Visitors flick this two-blade propeller round with a finger. It belongs to a static display drone and should look right for turning counter-clockwise, seen from above, and lifting.

- It runs on a fixed aluminium journal, 3.95 mm in diameter and 12.5 mm long. Datum: the shoulder at the journal's inner end.
- A 6 mm washer on the journal's outer end keeps it on.
- The pod's end face lies 8 mm above the shoulder. Round the journal it has a well of 8 mm diameter.
- The guard ring round the tips is 268 mm inside.
- The tips should not wobble by more than 1 mm each way.
- Twenty a year, indoors, no lubrication.

Wobble decides the hub. With 0.05 mm of play, a bore only as long as the 3.2 mm flange would let the tip rock by 0.05 / 3.2 x 127 = 2 mm. A 7 mm neck therefore reaches down into the pod's well and makes the bearing 12 mm long, which brings it to about 0.5 mm. The bore is reamed to 4 mm, and PA12 runs dry on the aluminium. The remaining 0.5 mm of the journal's length is end play.

The propeller is 254 mm across, 7 mm clear of the ring. Its blades widen to 23 mm, then narrow toward a rounded tip, and their pitch falls from 23° to 10°. They thin from 3 mm at the root to 1.2 mm. Twisted blades this thin would be marked by supports, so the piece is sintered flat. They bend when caught by a hand.

The model, in CadQuery:

```python
"""Propeller CCW. The origin is the middle of the flange, 10.4 mm above the neck's lower end, which stands on the journal's shoulder. Z points to the journal's outer end."""

import cadquery as cq

LEAD_IN = 0.4
SLIP = 0.1
PROP_D = 254
PROP_HUB_D = 10
PROP_HUB_T = 3.2
BLADE = [  # chord, thickness and pitch angle, at even steps from the hub to the tip
    (8, 3, 0), (12, 2.6, 15), (19, 2.2, 22), (23, 2, 23), (21.5, 1.8, 20), (19.5, 1.7, 18), (17, 1.6, 16), (14.5, 1.5, 14), (12, 1.4, 13), (9, 1.3, 11), (5, 1.2, 10)]
BLADE_ROOT, BLADE_TIP_R = 2.5, 3.5
PROP_BORE = 4
PROP_BEARING = 12
PROP_NECK_D = 7


def make_blade():
    step = (PROP_D / 2 - BLADE_ROOT) / (len(BLADE) - 1)
    sections = [
        cq.Workplane("YZ", origin=(BLADE_ROOT + k * step, 0, 0)).slot2D(chord, thick, pitch).val()
        for k, (chord, thick, pitch) in enumerate(BLADE)
    ]
    # the round tip
    tip = (
        cq.Workplane("XY", origin=(PROP_D / 2 - BLADE_TIP_R, 0, 0))
        .box(2 * BLADE_TIP_R, 4 * BLADE_TIP_R, 2 * PROP_HUB_T, centered=(False, True, True))
        .cut(
            cq.Workplane("XY", origin=(PROP_D / 2 - BLADE_TIP_R - SLIP, 0, 0))
            .circle(BLADE_TIP_R)
            .extrude(PROP_HUB_T, both=True)
        )
    )
    return cq.Workplane(obj=cq.Solid.makeLoft(sections)).cut(tip)


def make_propeller_ccw():
    blade = make_blade()
    hub = cq.Workplane("XY").circle(PROP_HUB_D / 2).extrude(PROP_HUB_T / 2, both=True)
    neck = cq.Workplane("XY").circle(PROP_NECK_D / 2).extrude(PROP_HUB_T / 2 - PROP_BEARING)
    return (
        hub.union(neck)
        .faces(">Z").workplane(origin=(0, 0, 0)).hole(PROP_BORE)
        .faces("<Z").edges().chamfer(LEAD_IN)
        .union(blade)
        .union(blade.rotate((0, 0, 0), (0, 0, 1), 180))
    )


result = make_propeller_ccw()
```
